On each side of a drone's wing, a short pushrod joins the servo's arm to the aileron's horn. It works outdoors under the wing, where dew and dust reach it.

- Ball centres are 87.3 mm apart with the aileron level.
- A plastic ball socket screws on at each end. Its M2 thread runs from 4.5 to 15 mm from the ball's centre.
- A lock nut, 1.6 mm thick, sets each socket.
- The length must be adjustable, to trim the aileron.
- The servo stalls at 0.18 N·m on a 17 mm arm. At full throw, 20° of aileron, the arm stands aslant and its lever on the rod is only about 14 mm, so the rod sees up to 13 N in push and pull.
- Sixty a year are needed.

Push decides the diameter, because a thin rod buckles. A 2 mm steel wire over 87 mm buckles at about π² × 193,000 × 0.785 / 87² = 198 N. Even at the thread's core diameter all along, it would hold about 60 N, against 13 N from the servo. The sockets' M2 thread fits this wire directly, so it needs no separate ends.

I cut it from 304 stainless wire, which resists damp without a coating that the thread would scrape off.

The rod is 75 mm long and so stops about 6 mm short of each ball's centre. It cannot touch the ball, and there is room to screw it further in. Each end has 13 mm of thread: about 9 mm in the socket, 1.6 mm for the lock nut and about 2.5 mm spare. The socket's thread ends 4.5 mm from the ball's centre, so each end can be screwed in about 1.7 mm further. The rod is straight, so its load stays in line with both balls.

CAD program (CadQuery, mm):

```python
"""Aileron rod."""

import math
import cadquery as cq

AILERON_Y = 230
AILERON_NOSE = 6
AILERON_SERVO = (150, 11.5)
HINGE_GAP = 0.7
HORN_HEIGHT = 16
ROD_D = 2
ROD_SHORT = 6
LONG_ARM = 17
AILERON_AXIS = (AILERON_Y + HINGE_GAP + AILERON_NOSE, AILERON_NOSE)

# centre (y, z) of the ball on the servo's horn and of the ball on the surface
near = (AILERON_SERVO[0], AILERON_SERVO[1] - LONG_ARM)
far = (AILERON_AXIS[0], -HORN_HEIGHT)
length = round(math.dist(near, far) - 2 * ROD_SHORT)

result = cq.Workplane("XY").circle(ROD_D / 2).extrude(length)
```
